A sorting robot that drives along x carries one parcel of up to 5 kg, at most 340 × 250 mm, and sheds it over its +y side by tipping this open carrier to between 60° and 75°; soft bags must slide off too, and small round parcels must not roll out at 2 m/s². Measured from the robot's middle and the carrier's underside (z 0), it rests level on four 20 mm rubber posts at (±176, ±85), and a metal plate 5 mm below holds it through six M4 clearance holes at x −120, −40 and 120, y −35 and 85. That plate has a 52 × 60 mm window centred on (−12, 25), and its own four M4 screws at x 61 and 135, y −3 and 60 must be reached from above. Everything must stay within 275 mm of the middle in plan and below z 115; the hall is dusty, with the odd drip, and 1,200 are needed a year.

A wide, thin dish with screw points underneath suits ABS moulding, with 3 mm walls and 1.5° of draft. Inside the walls it is 440 × 330 mm. The lower walls slope in by 28 mm, so a parcel settles toward the middle and the floor is still about 387 × 306 mm.

The +y side has no wall. There the floor turns up 5 mm over its last 22 mm, which checks a slowly rolling parcel but not one on a 60° slope. By itself this lip would miss the 2 m/s²: a round parcel that starts at the back rolls some 306 mm and clears the 5 mm from 9.81 × 5 / 306 = 0.16 m/s² on. To hold it at 2 m/s² the lip would have to rise 62 mm over the same 22 mm, or give way to a lower but upright wall, and either would keep parcels from sliding off. So seventeen ribs run from the back wall to that lip, and their tops rise and fall between 6 and 26 mm over the floor, and reach 31 mm at the back wall. Together they form two troughs along x, whose sides rise 20 mm over 78 mm. A round parcel comes to rest in a trough, be it a ball or a tube, and from there it doesn't start up the side below 9.81 × 20 / 78 = 2.5 m/s². With the tray at 60° the steepest stretch of the ribs still falls by 46°, so bags slide off, and the ribs keep them from clinging.

Driving off and braking push along x, across these ribs. Ribs of 2.5 mm, 80 mm apart, would miss the 2 m/s² here too: a round parcel clears such a rib after a run of 9.81 × 2.5 / 2 = 12 mm, and beside the lip the end walls drop from 28 to 7 mm over the floor, too low for one that has rolled up to 387 mm. So the ribs stand close, with 22 mm between them. A round parcel 90 mm across lies on two of them, with its middle 44 mm above their edges, and stays there up to 9.81 × 11 / 44 = 2.5 m/s². Smaller ones hold better; one of 30 mm sinks 5 mm between the ribs and still clears the floor.

The outer rib at each end stands 6 mm higher. Without it a parcel could lean on the sloping end wall, which doesn't rise toward the lip as the ribs do, and would leave its trough below 2 m/s². A parcel that lies against this higher rib can start to roll toward the other end, but it stays in its trough. There the end walls stand 58 mm over the floor, and the middle of a 90 mm parcel only 52 mm. The tray thus holds round parcels from 30 to 90 mm across.

The ends rise to z 61 and the back corners to z 85, with a bead to stiffen the edge.

Six pads, 5 mm high, reach down to the plate and take brass M4 inserts. Four 9 mm holes give way to the plate's screws; their shallow counterbores let sealing plugs lie flush. The moulding gate's stub hangs over the plate's window, where it touches nothing.

CAD program (CadQuery, mm):

```python
"""Tray. Here z is measured from the hall's floor: the brief's z 0, the tray's underside, lies at z 183."""

import math
import cadquery as cq

TOP = 163
TILT_X, CHEEK_GAP = 98, 74  # middle between the plate's own screws along x, and the distance between them
POST_H = 20
TRAY_L, TRAY_W, TRAY_R, TRAY_WALL, TRAY_DRAFT = 440, 330, 48, 3, 1.5  # length and width inside the walls
TRAY_Z = TOP + POST_H
CREASE_Z, FLARE = 215, 28
RIM_END, RIM_BACK, RIM_EAR = 244, 252, 268
EAR_Y, EAR_FOOT_Y, EAR_X, EAR_FOOT_X, STEP_Y = -102, -65, 127, 90, 116
LIP_Y, LIP_RUN, LIP_RISE = TRAY_W / 2 + TRAY_WALL, 22, 5
BEAD_OUT, BEAD_H = 2.5, 4
RUNNERS, RUNNER_PITCH, RUNNER_W = range(-12, 5), CHEEK_GAP / 3, 2.6  # counted from TILT_X, so that the holes over the plate's own screws lie midway between two ribs
RUNNER_LOW, RUNNER_H, TROUGH_HALF, RUNNER_OUTER = 6, 26, 78, 6  # height in the troughs and on the crests, the way from one to the other, and how much higher the outer ribs stand
TRAY_SCREWS = [(x, y) for x in (-120, -40, 120) for y in (-35, 85)]
PAD_D, PAD_H, GATE_PAD, GATE_D = 9, 5, (-12, 10), 4  # the gate's stub hangs free over the metal plate's window
INSERT_D, INSERT_L, TRAY_ACCESS = 5, 5, 9  # a brass insert in each pad, and the holes over the plate's own screws
BLANK_HEAD = (12, 0.8)  # a flush plug seals each of these holes
CHEEK_SCREWS_Y = (-3, 60)
SIDES = (-1, 1)
CHEEKS_X = [TILT_X + s * CHEEK_GAP / 2 for s in SIDES]
CARRIER_TOP = TRAY_Z - PAD_H  # the metal plate's upper face
CHEEK_SCREWS = [(x, y) for x in CHEEKS_X for y in CHEEK_SCREWS_Y]


def rounded_outline(points, radii=()):
    """A closed outline; radii gives the corners that are rounded, by their number."""
    outline = cq.Sketch().face(cq.Wire.makePolygon([cq.Vector(*p) for p in points], close=True))
    for k, radius in dict(radii).items():
        corner = cq.selectors.NearestToPointSelector((*points[k], 0))
        outline = outline.vertices(corner).fillet(radius).reset()
    return outline


def through(plane, sketch, reach=400):
    """The sketch on that plane, drawn out to both sides."""
    return cq.Workplane(plane).workplane(offset=-reach).placeSketch(sketch).extrude(2 * reach)


def run_round(profile, half_x, half_y):
    """A wall's profile (radius, height), run round four corners whose centres lie half_x and half_y out, and filled."""
    body = cq.Workplane()
    for x, y, out_x, out_y in (
        (half_x, half_y, 1, 0),
        (-half_x, half_y, 0, 1),
        (-half_x, -half_y, -1, 0),
        (half_x, -half_y, 0, -1),
    ):
        plane = cq.Plane(origin=(x, y, 0), xDir=(out_x, out_y, 0), normal=(out_y, -out_x, 0))
        section = cq.Workplane(plane).placeSketch(profile)
        body = body.union(section.revolve(90, (0, 0, 0), (0, 1, 0)))
        body = body.union(section.extrude(2 * (half_x if out_y else half_y)))
    heights = [v.Z for v in body.vertices().vals()]
    low, top = min(heights), max(heights)
    core = cq.Workplane(origin=(0, 0, low)).box(2 * half_x, 2 * half_y, top - low, centered=(True, True, False))
    return body.union(core)


def tray_block(profile):
    """A profile run round the tray's back and ends; its far corners lie beyond the lip."""
    return run_round(profile, TRAY_L / 2 - TRAY_R, TRAY_W / 2 + 60 - TRAY_R).translate((0, 60, 0))


def tray_face(out, z):
    """The corner radius, at height z, of a face that lies so far outside the tray's inner wall."""
    return TRAY_R + out + (z - CREASE_Z) * math.tan(math.radians(TRAY_DRAFT))


def tray_body(inset=0.0):
    """The tray as a full block with its flared foot and turned-up lip; with the wall as inset, the room in it."""
    slope = math.atan2(FLARE, CREASE_Z - TRAY_Z)
    floor, top, out = TRAY_Z + inset, RIM_EAR + 5 + inset, TRAY_WALL - inset
    crease = CREASE_Z + inset * math.tan((slope + math.radians(TRAY_DRAFT)) / 2)
    foot = tray_face(out, crease) - (crease - floor) * math.tan(slope)
    profile = rounded_outline([(0, floor), (foot, floor), (tray_face(out, crease), crease), (tray_face(out, top), top), (0, top)], {1: 12 - inset, 2: 15 - inset})
    lip = rounded_outline([(-300, floor - LIP_RISE), (LIP_Y - 2 * LIP_RUN, floor - LIP_RISE), (LIP_Y + LIP_RUN, floor + 2 * LIP_RISE), (LIP_Y + LIP_RUN, 300), (-300, 300)])
    return tray_block(profile).intersect(through("YZ", lip))


def under_rim(drop=0.0, front=LIP_Y):
    """All that lies under the tray's rim, or under a line so much lower."""
    lip_top = TRAY_Z + LIP_RISE + TRAY_WALL + 1.5
    side = rounded_outline([(-260, RIM_EAR), (EAR_Y, RIM_EAR), (EAR_FOOT_Y, RIM_END), (STEP_Y, RIM_END), (STEP_Y + 5, CREASE_Z - 1), (LIP_Y - 8, lip_top), (front, lip_top), (front, 120), (-260, 120)],
                           {1: 20, 2: 14, 3: 12, 4: 8, 5: 10})
    back = rounded_outline([(-300, RIM_EAR), (-EAR_X, RIM_EAR), (-EAR_FOOT_X, RIM_BACK - 1), (EAR_FOOT_X, RIM_BACK - 1), (EAR_X, RIM_EAR), (300, RIM_EAR), (300, 99), (-300, 99)],
                           {1: 25, 2: 20, 3: 20, 4: 25})
    if drop:
        side = side.wires().offset(-drop, mode="i").reset()
        back = back.wires().offset(-drop, mode="i").reset()
    return through("YZ", side, 280).intersect(through("XZ", back))


def tray_bead():
    """The rolled rim, along the back and both ends and down the steps."""
    low, top = CREASE_Z + 8, RIM_EAR + 5
    outer, inner = (tray_block(rounded_outline([(0, low - k), (tray_face(out, low - k), low - k), (tray_face(out, top + k), top + k), (0, top + k)])) for k, out in enumerate((TRAY_WALL + BEAD_OUT, TRAY_WALL - 1)))
    skin = outer.shells().val()

    def on_outside(edge):
        middle = edge.positionAt(0.5)
        return middle.z > low + 0.1 and skin.distance(cq.Vertex.makeVertex(*middle.toTuple())) < 0.01

    bead = outer.cut(inner).intersect(under_rim()).cut(under_rim(BEAD_H))
    return bead.edges().filter(on_outside).fillet(1.8)


def tray_runners():
    """Ribs across the floor that keep soft bags from clinging. Their tops form two troughs along x, which hold round parcels."""
    floor, back = TRAY_Z + TRAY_WALL, LIP_Y - 4.5 * TROUGH_HALF  # back lies behind the back wall
    section = rounded_outline([(-RUNNER_W / 2, floor - 1), (RUNNER_W / 2, floor - 1), (RUNNER_W / 2 - 0.5, floor + 45), (0.5 - RUNNER_W / 2, floor + 45)])
    room = tray_body(1)  # in which each rib ends, inside the walls

    def runner(k):
        low = floor + RUNNER_LOW + (RUNNER_OUTER if k in (RUNNERS[0], RUNNERS[-1]) else 0)
        rise = RUNNER_H - RUNNER_LOW
        tops = [(LIP_Y, low + rise), (LIP_Y - TROUGH_HALF, low), (LIP_Y - 2 * TROUGH_HALF, low + rise), (LIP_Y - 3 * TROUGH_HALF, low), (back, low + 1.5 * rise)]
        side = rounded_outline([(back, floor - 1), (LIP_Y - LIP_RUN, floor - 1), (LIP_Y, floor + LIP_RISE - 1), *tops], {3: 3, 5: 10})
        body = through("YZ", side).intersect(through("XZ", section))
        return body.translate((TILT_X + k * RUNNER_PITCH, 0, 0)).intersect(room)

    runners = cq.Workplane()
    for k in RUNNERS:
        runners = runners.add(runner(k))
    return runners


def make_tray():
    tray = tray_body().cut(tray_body(TRAY_WALL)).intersect(under_rim())
    tray = tray.union(tray_bead()).union(tray_runners())
    carrier = cq.Workplane(origin=(0, 0, CARRIER_TOP))
    for places, d in ((TRAY_SCREWS, PAD_D), ([GATE_PAD], GATE_D)):
        pad = cq.Solid.makeCone(d / 2 - 0.1, d / 2, PAD_H)
        tray = tray.union(carrier.pushPoints(places).eachpoint(lambda loc: pad.moved(loc), True))
    tray = tray.cut(carrier.pushPoints(TRAY_SCREWS).circle(INSERT_D / 2).extrude(INSERT_L + 1))
    return (
        tray.copyWorkplane(cq.Workplane(origin=(0, 0, TRAY_Z + TRAY_WALL)))
        .pushPoints(CHEEK_SCREWS)
        .cboreHole(TRAY_ACCESS, BLANK_HEAD[0] + 0.2, BLANK_HEAD[1], TRAY_WALL)
    )


result = make_tray()
```
